Where an 11 mm charging cable leaves the handle of a car connector, it needs support against sharp bends and a seal against rain (IP44). Take the handle's rear face as z = 0, cable toward +z. Two shells close round your part from the sides. Together they form a 19 mm bore from z = -3 to 9.9. Inside the handle, 28 mm across is free back to z = -15. A collar with a 23.9 mm bore then slides over your part from the cable's side, onto the shells' neck. After it comes a soft ring, 19 mm in the bore and 2.5 thick. It must sit at z = 12.25 to 14.75 and stay there when somebody tugs the cap tied to it with 30 N. A clamp further inside takes the cable's own pull. Expect -25 to +50 °C. Quantity: 20,000 a year.

One piece has to soften the cable's bend, keep rain out and anchor a ring. Injection-moulded TPE does this because it flexes with the jacket and stretches over it.

The bore runs from 10.7 mm inside the handle to 10.0 at the tail. It therefore squeezes the 11 mm jacket hardest where rain arrives, and the taper frees the core pin. The 19.8 mm body is pinched in the shells' 19 mm bore. A 26 mm flange inside the wall and a 22 mm bead outside the neck trap it without screws.

The ring's groove is 19 mm across and 2.5 wide, between that bead and a second one. Both stand 1.5 mm proud to resist the 30 N tug, which is to be tested, and both pass the 23.9 mm collar. A cone behind the second bead lets the ring be pushed on. From there the wall thins from 3.4 to 1.75 mm, so stiffness fades toward the free end.

CAD program (OpenSCAD, mm):

```openscad
// Bend relief.

$fn = 96;

PIN_DRAFT = 0.6;
CABLE_D = 11;
SHELL = 3;
NECK_L = 10;
RELIEF_D = 19;
RELIEF_FLANGE = 26;
RELIEF_BEAD = 22;
RELIEF_START = -6;
RELIEF_L = 26;
TETHER_Z = 13.5;
STRAP_T = 2.5;
eps = 0.01;

// Cored hole along z, d across at the tip and wider at the root, run eps past both ends.
module cored_hole(d, root, tip, draft = PIN_DRAFT) {
    slope = tan(draft);
    translate([0, 0, root - eps])
        cylinder(h = tip - root + 2 * eps,
                 r1 = d / 2 + (tip - root + eps) * slope,
                 r2 = d / 2 - eps * slope);
}

// Revolves a profile of [diameter, z] about z.
module turned(points) {
    rotate_extrude()
        polygon([for (p = points) [p[0] / 2, p[1]]]);
}

front = TETHER_Z - STRAP_T / 2;
back = TETHER_Z + STRAP_T / 2;

difference() {
    turned([
        [0, RELIEF_START],
        [RELIEF_FLANGE, RELIEF_START],
        [RELIEF_FLANGE, -SHELL - 0.2],
        [RELIEF_D + 0.8, -SHELL - 0.2],
        [RELIEF_D + 0.8, NECK_L],
        [RELIEF_BEAD, NECK_L],
        [RELIEF_BEAD, front],
        [RELIEF_D, front],
        [RELIEF_D, back],
        [RELIEF_BEAD, back],
        [RELIEF_BEAD, back + 1.5],
        [RELIEF_D - 2, back + 3],
        [CABLE_D + 2.5, RELIEF_L],
        [0, RELIEF_L]
    ]);
    cored_hole(CABLE_D - 1, RELIEF_START, RELIEF_L);
}
```
